Cargo under a drone must be free to swing both fore and aft and sideways, by at least 30°, without twisting its mounting. Design the link between the fixed lifting eye and the swivel hook. The eye is a 12 mm plate with a tip of 20 mm radius round a loose hole for an M10 bolt, which lies fore and aft. The hook's jaw opens 13.6 mm and takes another M10 bolt, which must lie across the craft. The jaw is rounded to 12 mm above that bolt and 30 mm long along it, and its slot reaches 19 mm below the bolt's centre. The battery tub's floor lies 21 mm above the centre of the eye's bolt. Keep the two bolts within 60 mm of each other, to save ground clearance. The bolts are 45 mm long with lock nuts. The proof load is 2,060 N along the rope; rain and grit are usual. The yearly number is 300.

Two crossed bolts give the two swings, so the link is a fork at the top and a tongue at the bottom, a quarter turn apart. The bolts are 52 mm apart: the plate's 20 mm tip needs room in the fork, and the jaw's rounded top needs room below it.

I mill it from 7075-T6, 30 mm square at the fork. The fork's slot is 13.6 mm wide, so it turns freely on the 12 mm plate, and ends 27.8 mm below the bolt, clear of the plate's tip. Each cheek is 8.2 mm thick. With a 10.2 mm hole, the two cheeks leave 2 x 8.2 x 19.8 = 325 mm², about 6 MPa in a straight pull.

The tongue is 12 mm thick with an 11.5 mm eye: 18.5 x 12 = 222 mm², or 9 MPa. A pull 30° fore or aft also bends one cheek: about 940 N x 36 mm / 336 mm³ = 100 MPa, well below yield. Fillets of 5.5 mm lead from fork to tongue.

The part in build123d (millimetres):

```python
"""Sling link. A fork on the eye, and a tongue across it for the swivel."""

import math
from collections import namedtuple
from build123d import *

SLING_T = 12
EYE_R = 20
SLING_PIN = 10
LINK_W, LINK_DROP, LINK_GAP, EYE_D = 30, 52, 13.6, 11.5  # loose
PITCH = {3: 0.5, 4: 0.7, 5: 0.8, 6: 1, 8: 1.25, 10: 1.5, 16: 1}
X = Vector(1, 0, 0)
Y = Vector(0, 1, 0)


def sin(angle):
    return math.sin(math.radians(angle))


def cos(angle):
    return math.cos(math.radians(angle))


def rounded_path(corners, closed):
    """Lines through (point, radius) corners, each rounded by its radius."""
    marks = []
    for k, (p, r) in enumerate(corners):
        if not r or not closed and k in (0, len(corners) - 1):
            marks.append([p])
            continue
        a, b = (corners[k - 1][0] - p).normalized(), (corners[(k + 1) % len(corners)][0] - p).normalized()
        half = a.get_angle(b) / 2
        marks.append([p + a * r * cos(half) / sin(half), p + (a + b).normalized() * (r / sin(half) - r), p + b * r * cos(half) / sin(half)])
    edges = []
    for k, mark in enumerate(marks):
        if len(mark) == 3:
            edges.append(Edge.make_three_point_arc(*mark))
        following = marks[(k + 1) % len(marks)][0]
        if (closed or k < len(marks) - 1) and (following - mark[-1]).length > 1e-6:
            edges.append(Edge.make_line(mark[-1], following))
    return Wire(edges)


def upward(wire):
    face = Face(wire)
    return face if face.normal_at().Z > 0 else -face


def outline(corners):
    """A face from (x, y, corner radius)."""
    return upward(rounded_path([(Vector(x, y), r) for x, y, r in corners], True))


def belt(circles):
    """The face inside a belt round (x, y, radius) circles, listed anticlockwise."""
    normals = [math.degrees(math.atan2(b[1] - a[1], b[0] - a[0]) - math.acos((a[2] - b[2]) / math.dist(a[:2], b[:2])))
               for a, b in zip(circles, circles[1:] + circles[:1])]
    on = lambda c, angle: Vector(c[0] + c[2] * cos(angle), c[1] + c[2] * sin(angle))
    edges = []
    for k, c in enumerate(circles):
        if c[2]:
            edges.append(Edge.make_three_point_arc(on(c, normals[k - 1]), on(c, normals[k - 1] + (normals[k] - normals[k - 1]) % 360 / 2), on(c, normals[k])))
        edges.append(Edge.make_line(on(c, normals[k]), on(circles[(k + 1) % len(circles)], normals[k])))
    return upward(Wire(edges))


def pad(face, plane, amount, mode=Mode.ADD):
    """Extrudes a flat face from a plane into the part that is being built."""
    extrude(plane * face, amount, dir=plane.z_dir, mode=mode)


Bore = namedtuple("Bore", "at along d depth kind", defaults=["plain"])  # kind: plain, sunk (countersunk 1 deep), ream, tap (through) or blind tap


def drill(bores):
    """Cuts holes; a blind tapped one is drilled three pitches past its thread."""
    cutters = []
    for b in bores:
        at, along = Vector(b.at), Vector(b.along).normalized()
        cutters.append(Solid.make_cylinder(b.d / 2, b.depth + 1, Plane(at - along, z_dir=along)))
        if b.kind == "blind tap":
            cutters[-1] = cutters[-1].fuse(Solid.make_cylinder((b.d - PITCH[b.d]) / 2, b.depth + 3 * PITCH[b.d], Plane(at, z_dir=along)))
        if b.kind == "sunk":
            cutters[-1] = cutters[-1].fuse(Solid.make_cone(b.d / 2 + 1, b.d / 2 - 1, 2, Plane(at, z_dir=along)))
    add(cutters, mode=Mode.SUBTRACT)


LINK_END, LINK_SLOT_END = -LINK_DROP - LINK_W / 2, -EYE_R - 1
LINK_BORES = [Bore((0, -LINK_W / 2, 0), Y, SLING_PIN + 0.2, LINK_W), Bore((SLING_T / 2, 0, -LINK_DROP), -X, EYE_D, SLING_T)]


def link_profile():
    r, t = LINK_W / 2, SLING_T / 2
    return Plane.XZ.offset(-r) * outline([(r, r, r), (-r, r, r), (-r, -34, 2), (-t, -34, 5.5), (-t, LINK_END, 0), (t, LINK_END, 0), (t, -34, 5.5), (r, -34, 2)])


r, end = LINK_W / 2, LINK_END
with BuildPart() as part:
    extrude(link_profile(), LINK_W, dir=-Y)
    pad(outline([(r, LINK_W, 0), (-r, LINK_W, 0), (-r, end, r), (r, end, r)]), Plane.YZ.offset(-r), LINK_W, Mode.INTERSECT)
    pad(belt([(0, LINK_SLOT_END, LINK_GAP / 2), (0, LINK_W, LINK_GAP / 2)]), Plane.YZ.offset(-r), LINK_W, Mode.SUBTRACT)
    drill(LINK_BORES)

result = part.part
```
